Between the two steel poles of a magnetic gripper's face lies a ring-shaped gap. It must be closed airtight, and the inner pole carried from the outer one, without leading flux across. Heights are from the outer pole's ledge; both pole faces are at 2.5.
- Outer pole: 30.5 mm seat on a ledge of 29.6 mm bore, with a groove of 31.1 mm diameter from 0.6 to 1.6.
- Inner pole: 16.5 mm, with an 18 mm collar from 0 to 0.6 and a groove of 15.9 mm diameter from 0.6 to 1.6.
- The sheet must touch the poles, never this part.
- From behind: 9 bar at proof, 658 N, plus 346 N of magnetic pull. From the front: 300 N on the inner pole.
- -10 to 60 °C; 2,000 a year.

Steel would short the poles, so the ring is aluminium, and soft enough in 5052-H32 to be formed in place. It starts as a turned washer and is swaged once both poles are round it. The metal then flows into both grooves.

A plain press fit would have to hold 1,004 N by friction over barely 2 mm. The swaged beads, 1 mm wide and 0.3 mm deep, hold by shape. Shear at the outer one is 1,004/(π × 30.5 × 1) = 10.5 MPa if it fills. Swaged dry, the ring could leak in the cold: from 20 to -10 °C aluminium shrinks 12 × 10⁻⁶ × 30.5 × 30 = 0.011 mm more than steel across the outer seat. So it is swaged on anaerobic sealant, which fills the gap at both rims. Filling and tightness have to be shown by test.

A counterbore of 18 x 0.6 mm in the back takes the inner pole's collar, which then bears on the ring when air pushes forwards. Pressed from the front, the ring rests on the outer pole's ledge.

At 2.3 mm thick the ring stays 0.2 mm below the faces, clear of the sheet. The washer's thickness must be held closely, since its volume decides how far the beads fill.

The model, in build123d:

```python
"""Joining ring. As swaged: it seats on a shoulder of each pole, and a bead on each rim fills the pole's groove."""

from build123d import *

EDGE = 0.3  # edge break and small lead-in
COLLAR_D = 18  # the centre pole's shoulder against the joining ring
JOINT_OUTER = 30.5
JOINT_INNER = 16.5
JOINT_THICKNESS = 2.3  # leaves the poles standing proud
SWAGE_WIDTH = 1  # groove in each pole that the ring is swaged into
SWAGE_DEPTH = 0.3
SWAGE_LAND = 0.6


def disc(outer, inner=0, z=0):
    """Sketch of a disc or ring on the axis, at height z."""
    with BuildSketch(Plane.XY.offset(z), mode=Mode.PRIVATE) as sketch:
        Circle(outer / 2)
        if inner:
            Circle(inner / 2, mode=Mode.SUBTRACT)
    return sketch.sketch


def rims(builder, *places):
    """The round edges at each (diameter, height)."""
    circles = builder.edges().filter_by(GeomType.CIRCLE)
    return [e for e in circles for d, z in places if abs(2 * e.radius - d) < 1e-4 and (e.arc_center - Vector(0, 0, z)).length < 1e-4]


with BuildPart() as ring:
    extrude(disc(JOINT_OUTER, JOINT_INNER), JOINT_THICKNESS)
    extrude(disc(COLLAR_D), SWAGE_LAND, mode=Mode.SUBTRACT)
    chamfer(rims(ring, (JOINT_OUTER, JOINT_THICKNESS), (JOINT_INNER, JOINT_THICKNESS), (COLLAR_D, 0)), EDGE)
    extrude(disc(JOINT_OUTER + 2 * SWAGE_DEPTH, JOINT_INNER - 2 * SWAGE_DEPTH, SWAGE_LAND), SWAGE_WIDTH)

result = ring.part
```
